At the back of a pot spindle's cartridge, the last ball bearing lies flush with the end face. Something must keep its outer ring in, while the shaft and its clip turn freely.

- Datum: the cartridge's end face, 84 mm in diameter, and its axis.
- Bearing: outer ring 47 mm in diameter, inner ring 32 mm.
- Four M5 screws pass through on a 72 mm circle and also hold the cartridge.
- A shaft clip, 33 mm across, turns directly behind the inner ring.
- For assembly, a support tube 31 mm in diameter must reach the inner ring.
- Room: 47 mm radius, and 9 mm behind the end face including screw heads. Four M6 button heads of the reducer's plate, 10.5 mm across, reach into it to 5.7 mm from the end face; they lie on a 65 mm circle, midway between the M5 screws.
- Axial load: 150 N when the loaded pot stands upright.
- Closed, warm drive space. 300 a year.

Since bearing and cartridge end in one plane, a flat ring can hold both. I cut it by laser from 3.04 mm stainless 304; nothing needs turning.

The 41 mm opening settles the function. It covers the outer ring by 3 mm all round, yet leaves 4 mm to the turning clip and 5 mm to the support tube. The clip can be fitted and removed with the ring in place.

Four 5.5 mm holes take the cartridge's own screws, so the retainer adds no fasteners. The outside is 88 mm, 2 mm past the cartridge on every side and 3 mm inside the room's limit. With 2.8 mm button heads the stack is 5.8 mm high. The reducer's M6 heads clear the ring by 2.7 mm, and pass the M5 heads 16 mm to the side. The 150 N is shared by four screws, under 40 N each.

The part in build123d (millimetres):

```python
"""Spin retainer."""

from collections import namedtuple
from build123d import *

BRACKET = 3.04
CLEARANCE = {3: 3.4, 4: 4.5, 5: 5.5, 6: 6.6, 8: 9, 12: 13.5}
Bearing = namedtuple("Bearing", "bore outside width inner")
Cartridge = namedtuple("Cartridge", "bearing nose_d nose body_d height pcd screw seat seal")  # seat: the first bearing's depth behind the nose
SPIN_CARTRIDGE = Cartridge(Bearing(25, 47, 12, 32), 56, 19, 84, 34, 72, 5, 11, (30, 42, 7))  # 6005
c = SPIN_CARTRIDGE

with BuildPart() as ring:
    with BuildSketch():
        Circle(c.body_d / 2 + 2)
        Circle(c.bearing.outside / 2 - 3, mode=Mode.SUBTRACT)
        with PolarLocations(c.pcd / 2, 4):
            Circle(CLEARANCE[c.screw] / 2, mode=Mode.SUBTRACT)
    extrude(amount=BRACKET)

result = ring.part
```
